A laser scanner on a mobile robot must look out exactly level, or its beam meets the floor some metres away. It stands on a small adjustable plate above a fixed shelf. Datum: the scanner's centre on the plate's top; x across, y forward.

- Carry a scanner up to 56 mm square and 0.22 kg, with M3 threads in its base at x = ±20, y = 0.
- Rest on springs, 8 mm outside and pressing 50 N each, around M4 cap screws that enter the shelf.
- Allow levelling in pitch and in roll from above, with the scanner in place. At the rear scanner the robot's cover, 59 mm above the plate, reaches out over it as far as y = −22.
- Fit between a bracket at y = −35 and the robot's wall at y = 40, and within x = ±40.
- Hold its setting over floor sills, up to 5 g.
- 800 a year.

Three points define a plane without rocking, so three screws set the level. I put two at x = 34, y = ±24 and one at x = −34, y = 0. Turning one of the first pair by a full turn moves it 0.7 mm over 48 mm, which is 0.8 degrees of pitch. The single one gives 0.6 degrees of roll.

The screw heads are 7 mm across and start 30.5 mm from the centre, 2.5 mm outside the largest scanner, so a key reaches them from above. At the rear scanner the cover's edge overhangs the axis of the screw at y = −24 by 2 mm, so that one takes a ball-end key, leaning 5 degrees outward. That sets the plate at 79 × 60 mm, inside the room given.

Each spring presses right beside its own screw, so the plate is hardly bent, and 3 mm DC01 is stiff enough. At 5 g the scanner and the plate, 0.33 kg together, pull with 16 N against 150 N of spring force and stay put.

It is a flat laser-cut blank with no threads: 4.5 mm holes for the levelling screws and 3.4 mm holes for the scanner's, which come from below.

CAD program (build123d, mm):

```python
"""Scanner plate. Three springs hold it up under three screws, which level the scan plane: two in pitch, 0.8 degrees a turn, and one in roll."""

from build123d import *

SHELF_T = 3
SCANNER_HOLES = 40
TILT_SCREWS = [(34, -24), (34, 24), (-34, 0)]
SCANNER_PLATE = (79, 60)
CLEAR = {3: 3.4, 4: 4.5, 5: 5.5, 6: 6.6, 8: 9}

with BuildPart() as plate:
    with BuildSketch():
        RectangleRounded(*SCANNER_PLATE, 3)
        with Locations(*TILT_SCREWS):
            Circle(CLEAR[4] / 2, mode=Mode.SUBTRACT)
        with GridLocations(SCANNER_HOLES, 0, 2, 1):
            Circle(CLEAR[3] / 2, mode=Mode.SUBTRACT)
    extrude(amount=-SHELF_T)

result = plate.part
```
